- One of two supports for a robot's shoulder; this one has no sensor.
- Datum: the shoulder axis and the robot's mid-plane.
- Bearing: self-aligning, 62 mm outside, 20 wide, lying 138 to 158 mm from the mid-plane, with a 0.5 mm shim behind its outer ring. It must be greased in place.
- Foot: a sill 73 mm below the axis, with M12 screws from below at x -40, 0 and 40, and 8 mm dowels at x ±20, all 152.5 mm from the mid-plane.
- Spring anchor: a 12 mm pin 166 mm above the axis. A link with a 15 mm end radius swings on it, 8 mm thick and centred at 152.5 mm, with a 1 mm bush flange on one side.
- Loads: 17.6 kN lifting at the bearing, 1.6 kN at the pin.
- Spray booth; 50 a year.

The bearing and the spring anchor lie nearly in one plane, so a single 25 mm steel plate can hold both. Milling it from plate gives the bearing seat, foot and pin hole one common reference.

The outline tapers from 116 mm at the foot to a 28 mm radius round the pin. At the axis about 18 mm of steel remains on each side of the 62 mm seat. Lifting puts about 17,600 / (2 × 17.9 × 18.5) = 27 MPa there.

The seat is 18.5 mm deep from the inner face. A further relief leaves a 5 mm wall, and an M6 thread in its centre takes the grease nipple. The top is slotted 10 mm wide, which holds the pin on both sides of the link. The slot's floor lies 19 mm below the pin and clears the link's end by 4 mm. Three M12 threads and two reamed dowel holes enter the foot's edge.

The part in CadQuery (millimetres):

```python
"""Upright. Its outer face lies on z = 0, 165 mm from the robot's mid-plane, and z points toward that plane; y points up from the shoulder axis."""

import math
import cadquery as cq

SHOULDER_Z = 870
TABLE_Z = 755
SILL_H = 42
UPRIGHT_T = 25
UPRIGHT_FOOT = 116
UPRIGHT_TIP = 28
ANCHOR_RISE = 166  # spring anchor above the shoulder
YOKE_T = 8
YOKE_PIN = 12
YOKE_FLANGE = (20, 1)
PITCH = {12: 1.75}
TAP_DRILL = {d: round((d - p) * 20) / 20 for d, p in PITCH.items()}
LEAD_IN = 0.5


def polar(r, angle):
    return r * math.cos(math.radians(angle)), r * math.sin(math.radians(angle))


def tangent(point, disc, side):
    """Where a line from the point touches the disc."""
    du, dv = point[0] - disc[0], point[1] - disc[1]
    u, v = polar(disc[2], math.degrees(math.atan2(dv, du) + side * math.acos(disc[2] / math.hypot(du, dv))))
    return disc[0] + u, disc[1] + v


UPRIGHT_SCREW_X = (-40, 0, 40)
UPRIGHT_DOWEL_X = (-20, 20)
DOWEL_DEPTH = 16
SHOULDER_RACE = (30, 62, 20)
RACE_SEAT, RACE_RELIEF = 18.5, 20
UPRIGHT_LOW = TABLE_Z + SILL_H - SHOULDER_Z
ANCHOR_SLOT, ANCHOR_DEPTH = YOKE_T + 2 * YOKE_FLANGE[1], 19
UPRIGHT_TOP = (0, ANCHOR_RISE, UPRIGHT_TIP)

tip, left, right = UPRIGHT_TOP, (-UPRIGHT_FOOT / 2, UPRIGHT_LOW), (UPRIGHT_FOOT / 2, UPRIGHT_LOW)
inner_face = cq.Workplane("XY", origin=(0, 0, UPRIGHT_T))
foot = cq.Workplane("XZ", origin=(0, UPRIGHT_LOW, UPRIGHT_T / 2))
anchor_slot = cq.Workplane("XY", origin=(0, ANCHOR_RISE - ANCHOR_DEPTH, UPRIGHT_T / 2)).box(
    120, ANCHOR_DEPTH + 40, ANCHOR_SLOT, centered=(True, False, True)
)

result = (
    cq.Workplane("XY")
    .moveTo(*left)
    .lineTo(*right)
    .lineTo(*tangent(right, tip, 1))
    .threePointArc((0, ANCHOR_RISE + UPRIGHT_TIP), tangent(left, tip, -1))
    .close()
    .extrude(UPRIGHT_T)
    .cut(anchor_slot)
    # shoulder race: seat and recess
    .copyWorkplane(inner_face)
    .pushPoints([(0, 0)])
    .cboreHole(54, SHOULDER_RACE[1], RACE_SEAT, RACE_RELIEF)
    .edges(cq.selectors.NearestToPointSelector((0, 0, UPRIGHT_T)))
    .chamfer(LEAD_IN)
    # anchor pin
    .copyWorkplane(inner_face)
    .pushPoints([(0, ANCHOR_RISE)])
    .hole(YOKE_PIN)
    .edges(cq.selectors.NearestToPointSelector((0, ANCHOR_RISE, 0)))
    .chamfer(LEAD_IN)
    # axis nipple
    .copyWorkplane(inner_face)
    .pushPoints([(0, 0)])
    .hole(6)
    # screws and dowels in the foot
    .copyWorkplane(foot)
    .pushPoints([(x, 0) for x in UPRIGHT_SCREW_X])
    .cboreHole(TAP_DRILL[12], 12, 22, 22 + 2 * PITCH[12])
    .copyWorkplane(foot)
    .pushPoints([(x, 0) for x in UPRIGHT_DOWEL_X])
    .hole(8, DOWEL_DEPTH + 1)
)
```
